This is the shell of a dry housing for electronics, used at 300 m (30 bar outside). A plug closes each end.

Datum: either end face; both ends are alike.
- Length between the plugs' collars: 280 mm.
- Plug: 22 mm deep, 101.12 mm in diameter for the first 9.3 mm from its collar and 99.92 mm from 10.3 mm on, with two O-rings of 2.5 mm cord at 13.8 and 18.6 mm, in grooves 95.8 mm at the bottom.
- Lock: a 2.5 mm nylon cord at 6.5 mm, about two thirds in the plug (groove 97.6 mm at the bottom, 2.8 wide) and a third in the shell. It is threaded in and pulled out from outside.
- A 3 mm pin stands out of each plug at 2.5 mm and stops it turning. Both pins lie in one line along the shell.
- A chassis 98 mm in diameter slides through.
- Outside: 110 mm diameter at most, held by two rubber-lined supports made to fit.
- The O-rings must not be cut on the way in.
- Sea water; 50 a year.

Buckling at 30 bar sets the wall. Drawn 6061-T6 tube of 106 mm outside and 99 mm inside has 3.5 mm, and as a long tube it collapses at 2E/(1-ν²) x (3.5/102.5)³ = 6 MPa, twice the load. The chassis still has 1 mm of play on the diameter.

Only the ends are machined. Each is bored to 100 mm for 24 mm, which squeezes the O-rings by 16%. The stress there, with 3 mm left, is 3 x 106 / 6 = 53 MPa.

On the plug the free rings measure 100.8 mm, so the first 9.5 mm is opened to 101.2 and a ramp leads down to the seat. With the plug held central, the rings clear the cord's groove and window by 0.2 mm. But the inner ring passes them while the plug still has 0.64 mm of play to each side, and can drag over their edges, which could cut it if they were sharp. The inner edges of groove, slot and window are therefore rounded by 0.2 mm, before the tube is anodised.

The groove, 103.2 mm in diameter, leaves 1.4 mm of wall, but it lies outside the seals with water on both sides. It only passes on the plug's end thrust, 3 x π/4 x 100² = 24 kN, at about 54 MPa. A 3.2 mm slot takes the pin and meets a 17 mm window through which the cord runs out. The tube is anodised against salt.

The part in CadQuery (millimetres):

```python
"""Electronics tube."""

import math

import cadquery as cq

HULL_BORE = 100
HULL_TUBE = (-126, 154)
TUBE_WALL, SEAT_CUT, SEAT_L = 3, 0.5, 24  # at the seal seats, which are bored into the drawn tube; between them it buckles at 62 bar
MOUTH_OVER, MOUTH_RAMP = 1.2, (9.5, 11.5)
LOCK_AT = 6.5
LOCK_W = 2.8
LOCK_OVER = 0.4
LOCK_WINDOW = 17
KEY_NOTCH = 3.2
EDGE_R = 0.2  # on the edges that the inner O-ring can drag over
RIM_CHAMFER = 0.4


def tube_section(bore, length):
    r, raw, mouth, out = bore / 2, bore / 2 - SEAT_CUT, (bore + MOUTH_OVER) / 2, bore / 2 + TUBE_WALL
    end = [
        (raw, SEAT_L + 1),
        (r, SEAT_L),
        (r, MOUTH_RAMP[1]),
        (mouth, MOUTH_RAMP[0]),
        (mouth, RIM_CHAMFER),
        (mouth + RIM_CHAMFER, 0),
        (out - RIM_CHAMFER, 0),
        (out, RIM_CHAMFER),
    ]
    return cq.Workplane("XZ").polyline(end + [(u, length - z) for u, z in end[::-1]]).close()


def tube_groove(bore, z):
    return cq.Workplane("XY", origin=(0, 0, z)).cylinder(LOCK_W, (bore + LOCK_OVER + LOCK_W) / 2)


def tube_notches(bore, length):
    """A slot for the plug's pin, and a window across it through which the cord runs out of its groove."""
    origin, depth = (0, bore / 2 - 2, 0), TUBE_WALL + 3
    slots = (
        cq.Workplane("XZ", origin=origin)
        .pushPoints([(0, 0), (0, length)])
        .rect(KEY_NOTCH, 2 * LOCK_AT)
        .extrude(-depth)
    )
    windows = (
        cq.Workplane("XZ", origin=origin)
        .pushPoints([(0, LOCK_AT), (0, length - LOCK_AT)])
        .slot2D(LOCK_WINDOW, KEY_NOTCH)
        .extrude(-depth)
    )
    return slots.union(windows)


def is_mouth_edge(edge, bore, length):
    """The inner edges of groove, slot and window, without the mouth's own rims and its seam at y = 0."""
    spot = edge.positionAt(0.5)
    return (
        abs(math.hypot(spot.x, spot.y) - (bore + MOUTH_OVER) / 2) < 0.01
        and 0.5 < min(spot.z, length - spot.z) < LOCK_AT + KEY_NOTCH / 2 + 0.1
        and abs(spot.y) > 1
    )


bore = HULL_BORE
length = HULL_TUBE[1] - HULL_TUBE[0]

shell = tube_section(bore, length).revolve(360, (0, 0, 0), (0, 1, 0))
for z in (LOCK_AT, length - LOCK_AT):
    shell = shell.cut(tube_groove(bore, z))
shell = shell.cut(tube_notches(bore, length))

result = shell.edges().filter(lambda edge: is_mouth_edge(edge, bore, length)).fillet(EDGE_R)
```
